Behind the fuselage of an unmanned aeroplane, a motor plate must stand 45 mm clear of a 6 mm plywood bulkhead, so that cables and cooling air can pass. Four M5 bolts on a 64 mm square go through plate and bulkhead, and each needs a spacer around it. The plate's arms are 16 mm wide at the bolts; on the bulkhead the nearest opening begins 17 mm from a bolt's centre. The propeller pushes forward with 110 N and twists with 4 N m, and the 0.94 kg of motor and propeller hangs about 95 mm behind the bulkhead, at up to 3.8 g. All four must be equally long, or the motor sits askew. That makes 80 pieces a year.

Thrust adds only 28 N to each spacer, and the hanging weight about 26 N more or less. Strength is therefore no issue; the bearing pressure on the plywood is. A diameter of 12 mm fits the 16 mm arms and leaves a ring of about 78 mm² on the wood. At 500 N of clamping that is 6.4 MPa, so the bolts are tightened only moderately.

The spacer is turned from 6061-T6 bar: drilled 5.5 mm for the M5 bolt and parted off at 45 mm. Drawn bar already has the right outside, so drilling, chamfering, parting and deburring are all the work. One stop setting for the whole batch keeps the lengths alike and the motor square.

The outer edges have 0.3 mm chamfers, so no burr there holds the spacer off its seat or cuts into the wood. The bore's edges have none, and drilling and parting leave a burr on them too; it is scraped off at both ends, just enough to leave the faces flat.

The model, in build123d:

```python
"""Motor spacer."""

from build123d import *

CLEAR = {3: 3.4, 4: 4.5, 5: 5.5, 6: 6.6, 8: 8.4}
EDGE = 0.3
SPACER_L = 45
SPACER_D = 12


def post(d, z0, z1, mode=Mode.ADD):
    with Locations((0, 0, (z0 + z1) / 2)):
        Cylinder(d / 2, abs(z1 - z0), mode=mode)


def bore(d, z0, z1):
    post(d, z0, z1, Mode.SUBTRACT)


with BuildPart() as spacer:
    post(SPACER_D, 0, SPACER_L)
    chamfer(spacer.edges().filter_by(GeomType.CIRCLE), EDGE)
    bore(CLEAR[5], 0, SPACER_L)

result = spacer.part
```
